- Covers the front half of a stage robot's base plate; turned round, an identical one covers the rear. Twenty a year.
- Datum: centre of the plate's top face; y toward this cover's outer edge, z up. The plate is 8 mm thick and ends at y = 205.
- Neighbours: side rails at x = ±142.3, corner blocks at x = ±142.5 from y = 155 outward, and the other half at y = 0.
- A housing and two light pods stand on it at z = 20.
- M4 threads in the plate at (±105, 197) for this cover, and at (±56, 163) for long screws shared with the housing.
- Must clear: an electrics tray to x = ±78, and to y = 132 in front and 134 at the rear; 8 mm hexagon pillars, 100 mm high, at (±114, 100); ballast 12 mm high over x = 86 to 136, up to y = 180, with M8 heads to z = 16.4 at (±111, 150).
- At the rear, fuse holders on the tray's upright panel reach out to y = 148, above z = 32.
- It must come off with the robot standing.

The column stands in the middle of the base, so the cover has to part at y = 0 to come off a finished robot. One shape serves both ends. With the housing and pods off, the rear half still cannot be lifted over its pillars, as the fuse holders overhang it by 13 mm. Take out its screws and unscrew its two pillars, and it slides straight outward.

It is a shallow shell with posts, pockets and a rib, 284 x 213 x 28 mm, printed in PA12 and painted. At twenty a year a mould is out of the question.

The width leaves 0.3 mm to each rail. Side walls and most of the top are 3 mm thick. The front edge hangs over the plate's edge to its underside and hides it.

Four 13 mm posts stand on the plate under the M4 screws, so the clamping force goes straight down and does not bend the skin. The opening, 81 mm to each side and 135 mm deep, clears the tray by 3 mm, or 1 mm at the rear, and has a 2 mm rim. The pillars pass through 14 mm holes. Pockets of 16 mm, 18 mm above the plate, clear the ballast's screw heads. The recess in the front is decoration.

The model, in CadQuery:

```python
"""Deck. Front or rear half of the plinth's cover.

Origin on the floor, 18 mm under the brief's datum; the outer edge lies toward -y.
"""

import cadquery as cq

CLEAR = {3: 3.4, 4: 4.5, 5: 5.5, 6: 6.6, 8: 9}
HEAD_ROOM = {3: 6.2, 4: 8, 5: 10, 6: 11}
SEAM = 0.3  # between a printed piece and what it meets
WALL = 3  # printed covers
PLINTH = (405, 430, 38)
PLATE, PLATE_Z, PLATE_T = (385, 410), 10, 8
PLATE_TOP = PLATE_Z + PLATE_T
DECK_HALF, DECK_FRONT, DECK_TOP = 142, 213, 36
DECK_OPENING = (81, 135)
DECK_STEP = [(141, 0), (141, -165), (122, -186)]
DECK_SCREW = (105, 197)
DECK_RIVETS, DECK_STUD_Z = [(115, 25), (43, 26)], 14
FRONT_RECESS = (90, 10, 26, 5)  # width, height, middle, depth
BALLAST, BALLAST_X, BALLAST_SCREW = (50, 360, 12), 111, 150
PILLAR = (114, 100)
HOUSING_LUG = (56, 163)
FAR = 300


def both(v):
    return (-v, v)


def symmetric(half):
    """A whole outline from its right half."""
    return [*half, *[(-u, v) for u, v in reversed(half) if u]]


def pair(x, y):
    """Left and right places in the front half."""
    return [(u, -y) for u in both(x)]


def block(xs, ys, zs):
    size = [abs(b - a) for a, b in (xs, ys, zs)]
    return cq.Workplane().box(*size, centered=False).translate((min(xs), min(ys), min(zs)))


def rounds(spots, d, start, end):
    return cq.Workplane("XY", origin=(0, 0, start)).pushPoints(spots).circle(d / 2).extrude(end - start)


def rivet(point, normal=(0, -1, 0), d=3):
    """Small head that is printed with its cover"""
    face = cq.Workplane(cq.Plane(origin=point, xDir=(1, 0, 0), normal=normal))
    head = face.workplane(offset=-1).circle(d / 2).extrude(1.6)
    return head.cut(face.workplane(offset=0.1).circle(d / 6).extrude(0.5))


width, height, middle, depth = FRONT_RECESS
chin = 5  # the front leans back by this much below the plate's top
deck_screws = pair(*DECK_SCREW)
posts = deck_screws + pair(*HOUSING_LUG)

# Cover with its raised step
body = (
    cq.Workplane("YZ")
    .polyline([
        (-SEAM, PLATE_Z),
        (-DECK_FRONT + chin, PLATE_Z),
        (-DECK_FRONT, PLATE_TOP),
        (-DECK_FRONT, DECK_TOP - 1.5),
        (-DECK_FRONT + 1.5, DECK_TOP),
        (-SEAM, DECK_TOP),
    ])
    .close()
    .extrude(DECK_HALF, both=True)
)
step = (
    cq.Workplane("XY", origin=(0, 0, DECK_TOP))
    .polyline(symmetric([(x, min(y, -SEAM)) for x, y in DECK_STEP]))
    .close()
    .extrude(PLINTH[2] - DECK_TOP)
)
body = (
    body.union(step)
    .cut(block(both(FAR), (0, -PLATE[1] / 2 - SEAM), (0, PLATE_TOP)))
    .cut(block(both(DECK_HALF - WALL), (0, -PLATE[1] / 2), (0, PLINTH[2] - WALL)))
    .union(block(both(DECK_HALF - WALL), (DECK_STEP[1][1], -PLATE[1] / 2), (DECK_TOP - WALL, DECK_TOP)))
)

# Walled opening
body = (
    body.union(block(both(DECK_OPENING[0] + 2), (-SEAM, -DECK_OPENING[1] - 2), (PLATE_TOP, DECK_TOP)))
    .cut(block(both(DECK_OPENING[0]), (0, -DECK_OPENING[1]), (0, FAR)))
    .union(block(both(1), (-DECK_OPENING[1] - 1, -PLATE[1] / 2), (PLATE_TOP, DECK_TOP)))  # rib
)

# Screw posts, and room for the pillars and the ballast's screws
body = (
    body.union(rounds(posts, 13, PLATE_TOP, DECK_TOP))
    .cut(rounds(posts, CLEAR[4], 0, FAR))
    .cut(rounds(deck_screws, HEAD_ROOM[4], PLATE_TOP + 13, FAR))
    .cut(rounds(pair(*PILLAR), 14, PLATE_TOP, FAR))
    .cut(rounds(pair(BALLAST_X, BALLAST_SCREW), 16, PLATE_TOP + BALLAST[2], PLATE_TOP + BALLAST[2] + 6))
)

# Front recess
body = (
    body.cut(block(both(width / 2), (-FAR, depth - DECK_FRONT), (middle - height / 2, middle + height / 2)))
    .union(block(both(width / 2 - 4), (1.5 - DECK_FRONT, depth - DECK_FRONT), (middle - height / 2 + 1.5, middle - 1)))
)

# Rivets: the outer pair on the front, the inner pair in the recess, a stud on the slope
for (x, z), y in zip(DECK_RIVETS, (-DECK_FRONT, depth - DECK_FRONT)):
    for u in both(x):
        body = body.union(rivet((u, y, z)))
stud_y = -DECK_FRONT + chin * (PLATE_TOP - DECK_STUD_Z) / PLATE_T
body = body.union(rivet((0, stud_y, DECK_STUD_Z), normal=(0, -PLATE_T, -chin)))

result = body
```
